The pin links a spring balancer's rod to a robot's lower arm and passes 47 kN at most, while the rod's bearing rocks on it. From the arm's outer seat face inward, in mm, it crosses a cheek with a 55 bore to 50, a 45 × 85 × 28 roller bearing from 70 to 98, a loose 17 long spacer, and a second cheek with a 40 bore from 115 to 145; an 86 wide, 12 deep recess outside that face has three M6 threads on a 68 circle. It goes in from outside, must come out again for service, and has to bring grease to the bearing, which is fed through its inner ring. Build rate: 1,500 a year.

The pin passes two cheeks and a bearing from one side, so it steps down: 55, 45 and 40 mm. Each step clears the bores before it, and only the bearing seat is tight, by 0.02 mm. The cheeks have 0.03 mm of play, so the pin isn't forced in three places at once.

The step at 70 mm holds one side of the bearing's inner ring, and the spacer holds the other.

With the supports taken at the middle of each cheek, 47 kN bends the 44 mm section at the grease groove with about 1.2 kN m, or 145 MPa. Turned 42CrMo4 bears that well.

An 82 mm head, 12 mm thick, lies flush in the recess. Its three counterbores sink the M6 heads. A 6 mm drilling and a 3 mm cross hole lead grease to a groove under the bearing's middle. The nipple's M12 thread also takes a puller. Even with the arm upright the springs load the pin with 22 kN, so the rod must be held against them before the pin is drawn, or it jumps back.

CAD program (CadQuery, mm):

```python
"""Eye pin. Z is 0 at the arm's outer seat face and points outward, so depths into the arm are negative."""

import math
import cadquery as cq

FIT = 0.06  # play of a spigot in its register
PRESS = 0.02  # interference of a small press fit; large ones have twice that
PITCH = 1.75  # M12
TAP_DRILL = 10.2  # M12
CLEAR = 6.6  # M6

BALANCER_Y = -194
EYE_PIN = 45
EYE_HEAD = 82
EYE_SCREWS = (68 / 2, 12, 360, 3)  # radius, first angle, sweep, count
EYE_SHANK = 55
EYE_TIP = 40
EYE_HEAD_SEAT = -278
EYE_BEARING_WIDTH = 28
EYE_ABUTMENT = 52
EYE_MIDDLE = EYE_HEAD_SEAT - BALANCER_Y  # the bearing's middle, along the pin
EYE_STEP, EYE_SEAT = EYE_MIDDLE + EYE_BEARING_WIDTH / 2, (EYE_PIN + PRESS) / 2  # it is tight in the bearing alone, and slides in both cheeks
EYE_PIN_PROFILE = [(0, -142), (18, -142), ((EYE_TIP - FIT / 2) / 2, -138), ((EYE_TIP - FIT / 2) / 2, -113), (EYE_SEAT, -107),
                   (EYE_SEAT, EYE_MIDDLE - 3), (EYE_SEAT - 0.5, EYE_MIDDLE - 3), (EYE_SEAT - 0.5, EYE_MIDDLE + 3), (EYE_SEAT, EYE_MIDDLE + 3),  # grease groove
                   (EYE_SEAT, EYE_STEP), (EYE_ABUTMENT / 2, EYE_STEP), ((EYE_SHANK - FIT / 2) / 2, EYE_STEP + 4), ((EYE_SHANK - FIT / 2) / 2, 0),
                   (EYE_HEAD / 2, 0), (EYE_HEAD / 2, 11), (EYE_HEAD / 2 - 1, 12), (0, 12)]
PIN_GRIP = 5.5

# From the nipple in a pin's head to the middle of its bearing; the nipple's thread also takes the puller.
POINT = math.tan(math.radians(20))  # slope of a drill's point
THREAD_END = -8
DRILL_END = THREAD_END - 2 * PITCH
GREASE_END = EYE_MIDDLE - 4
GREASE_PROFILE = [(0, 12), (6, 12), (6, THREAD_END), (TAP_DRILL / 2, THREAD_END), (TAP_DRILL / 2, DRILL_END),
                  (3, DRILL_END - (TAP_DRILL / 2 - 3) * POINT), (3, GREASE_END), (0, GREASE_END - 3 * POINT)]

piece = cq.Workplane("XZ").polyline(EYE_PIN_PROFILE).close().revolve(360, (0, 0, 0), (0, 1, 0))

# counterbores and screw holes
piece = (
    piece.faces(">Z").workplane(origin=(0, 0, 12))
    .polarArray(*EYE_SCREWS)
    .cboreHole(CLEAR, 11, 12 - PIN_GRIP)
)

# nipple thread and grease ways
grease_way = cq.Workplane("XZ").polyline(GREASE_PROFILE).close().revolve(360, (0, 0, 0), (0, 1, 0))
cross_way = cq.Workplane("XZ", origin=(0, 0, EYE_MIDDLE)).circle(3 / 2).extrude(-25)

result = piece.cut(grease_way).cut(cross_way)
```
